- Closes the back of a steel cabinet and holds the cables that leave it.
- Datum: middle of the lower edge, x sideways, y up, seen from outside.
- It stands on a steel deck at y = 0, between two steel posts at x = ±320 mm, under a rail at y = 240 mm.
- Five snap-in cord grips at y = 138 mm, x = -170, 20, 160, 230 and 290 mm. Each needs a 14 mm hole with flats 12.6 mm apart, above and below, and passes on a 150 N tug.
- A hose clamp is held by an M8 bolt from inside at (-235, 55). The hose's axis runs 27 mm outside the sheet; same tug.
- Two 8 mm steel rod hooks are welded on outside at x = 20 mm, y = 183 and 223 mm.
- Welding shop. 200 a year.

A flat sheet, 640 x 240 mm, fills the opening and is welded to the posts at its ends. It is S235, like the frame it is welded to. Laser cutting makes the outline and all six holes in one go, and the flatted holes cost no more than round ones. The flats matter: a round hole would let a cord grip spin and twist the wires behind it.

The thickness is 3 mm. A 150 N tug on the hose acts 27 mm out and puts 4 N m into the sheet round one bolt, which 3 mm takes without a backing plate. The hooks can also be welded on without burning through. The hose clamp's hole is 9 mm, plain clearance for M8.

The part in FreeCAD (millimetres):

```python
"""Cabinet back."""

import math

import FreeCAD as App
import Part
from FreeCAD import Vector

CART_W = 720
RAIL_W = 40
RAIL_H = 50
FRAME_Z = 185  # from the floor to the underside of the frame's lower rails, on which the posts stand
RAIL_TOP = FRAME_Z + RAIL_H
INNER_W = CART_W - 2 * RAIL_W
DECK_Z = 232
CABINET_Z = 520
TOP_T = 8
POST_H = CABINET_Z - TOP_T - RAIL_W - RAIL_TOP
BACK_T = 3
BUSH_HOLE = 14
BUSH_FLATS = 12.6
BUSH_Y = (-170, 160, 230, 290, 20)
BUSH_Z = 370
ANCHOR_AT = (-235, 55)
CLEAR = {2: 2.4, 2.5: 2.9, 3: 3.4, 4: 4.5, 5: 5.5, 6: 6.6, 8: 9}
DOWN = Vector(0, 0, -1)


def holes(places, d, depth):
    """Holes that run down -z from each place."""
    return [Part.makeCylinder(d / 2, depth, place, DOWN) for place in places]


def bush_hole(x, y):
    """Round hole with a flat at the top and the bottom."""
    r = BUSH_HOLE / 2
    h = BUSH_FLATS / 2
    w = math.sqrt(r**2 - h**2)
    a, b = Vector(x + w, y - h, 0), Vector(x + w, y + h, 0)
    c, d = Vector(x - w, y + h, 0), Vector(x - w, y - h, 0)
    wire = Part.Wire([
        Part.Arc(a, Vector(x + r, y, 0), b).toShape(),
        Part.LineSegment(b, c).toShape(),
        Part.Arc(c, Vector(x - r, y, 0), d).toShape(),
        Part.LineSegment(d, a).toShape(),
    ])
    return Part.Face(wire).extrude(Vector(0, 0, BACK_T))


back = Part.makeBox(INNER_W, RAIL_TOP + POST_H - DECK_Z, BACK_T, Vector(-INNER_W / 2, 0, 0))
cutters = [bush_hole(y, BUSH_Z - DECK_Z) for y in BUSH_Y]
cutters += holes([Vector(*ANCHOR_AT, BACK_T)], CLEAR[8], BACK_T)
for cutter in cutters:
    back = back.cut(cutter)

result = back
Part.show(result)
```
